- The fixed mark for a robot's column at home: a 6 mm gauge pin drops through a reamed hole in the turning table and must enter this part.
- Datum: the column's axis, the underside of the robot's base (which stands on a pedestal), and the mid-plane of the connector housing behind the column.
- Gauge pin: 323 mm behind the axis and 57 mm to one side.
- Table: its underside is 285 mm above the base's underside and sweeps over the part.
- Housing: its front face is 379 mm behind the axis at 258 mm height, leans 1° (lower end nearer the axis), and ends 125 mm to the side.
- In that face, all 258 mm up: M6 threads 58 and 94 mm to the side, and holes for 5 mm dowels at 74 and 114 mm, reamed through both pieces at assembly.
- It must return to the same place after removal.
- 1500 a year; spatter, no working load.

The part only has to keep one hole in place, so a folded angle of 3 mm S235 is enough. One leg lies on the housing, 36 mm high. The other reaches 67 mm toward the column, with its top at 282 mm, 3 mm below the sweeping table. The fold is closed to 89°, because the housing's face leans and the upper leg must stay level.

It is 80 mm wide, from 45 mm to the housing's edge, which takes in both screws, both dowels and the gauge hole.

Screws in 6.6 mm holes could shift by 0.3 mm, which at a radius of 328 mm is 0.05° of turn. So two 5 mm dowels fix the place and the screws only clamp. Laser and fold are too coarse for these fits, so all three holes are reamed after folding: the 6 mm gauge hole in a jig, and the dowel holes at assembly, together with the base's.

The part in CadQuery (millimetres):

```python
"""S pointer. Dowelled to the base. The gauge goes through the head's table into its reamed hole."""

import math
import cadquery as cq

DRAFT = 1
SLOPE = math.tan(math.radians(DRAFT))
CLEAR = {3: 3.4, 4: 4.5, 5: 5.5, 6: 6.6, 8: 9, 10: 11, 12: 13.5, 16: 17.5, 20: 22}
TOWER_FRONT = -380
TOWER_HALF = 125
TOWER_TOP = 320
GUARD_Z = (42, 282)
POINTER_Y, POINTER_TIP = (45, TOWER_HALF), -312
PANEL_SHEET = 3


def polar(radius, angle):
    return radius * math.cos(math.radians(angle)), radius * math.sin(math.radians(angle))


# places on the leaning front: (y, distance down from the tower's top)
POINTER_HOLES = [(y, TOWER_TOP - 258) for y in (58, 94)]
POINTER_DOWELS = [(y, TOWER_TOP - 258) for y in (74, 114)]
POINTER_DOWEL = (5, 12)
GAUGE_D = 6
S_GAUGE = polar(328, 170)

# the sheet's section (x, z): a level table and a leg that leans with the tower's front
lean_x, lean_z = polar(1, DRAFT)
top, foot = GUARD_Z[1], 246
bend_x, foot_x = (TOWER_FRONT + (TOWER_TOP - z) * SLOPE for z in (top, foot))
inner_x = bend_x + PANEL_SHEET * lean_x / (1 - lean_z)
middle = sum(POINTER_Y) / 2

side = cq.Workplane(
    cq.Plane(origin=(TOWER_FRONT, 0, TOWER_TOP), xDir=(0, 1, 0), normal=(-lean_x, 0, -lean_z))
)
table = cq.Workplane("XY", origin=(0, 0, top))

pointer = (
    cq.Workplane("XZ", origin=(0, POINTER_Y[0], 0))
    .polyline([
        (POINTER_TIP, top),
        (bend_x, top),
        (foot_x, foot),
        (foot_x + PANEL_SHEET * lean_x, foot + PANEL_SHEET * lean_z),
        (inner_x, top - PANEL_SHEET),
        (POINTER_TIP, top - PANEL_SHEET),
    ])
    .close()
    .extrude(POINTER_Y[0] - POINTER_Y[1])
)

# the bend
pointer = (
    pointer
    .edges(cq.selectors.NearestToPointSelector((bend_x, middle, top)))
    .fillet(2 * PANEL_SHEET)
    .edges(cq.selectors.NearestToPointSelector((inner_x, middle, top - PANEL_SHEET)))
    .fillet(PANEL_SHEET)
)

# screws, dowels and the gauge
pointer = pointer.copyWorkplane(side).pushPoints(POINTER_HOLES).hole(CLEAR[6])
pointer = pointer.copyWorkplane(side).pushPoints(POINTER_DOWELS).hole(POINTER_DOWEL[0])
pointer = pointer.copyWorkplane(table).pushPoints([S_GAUGE]).hole(GAUGE_D)

result = pointer
```
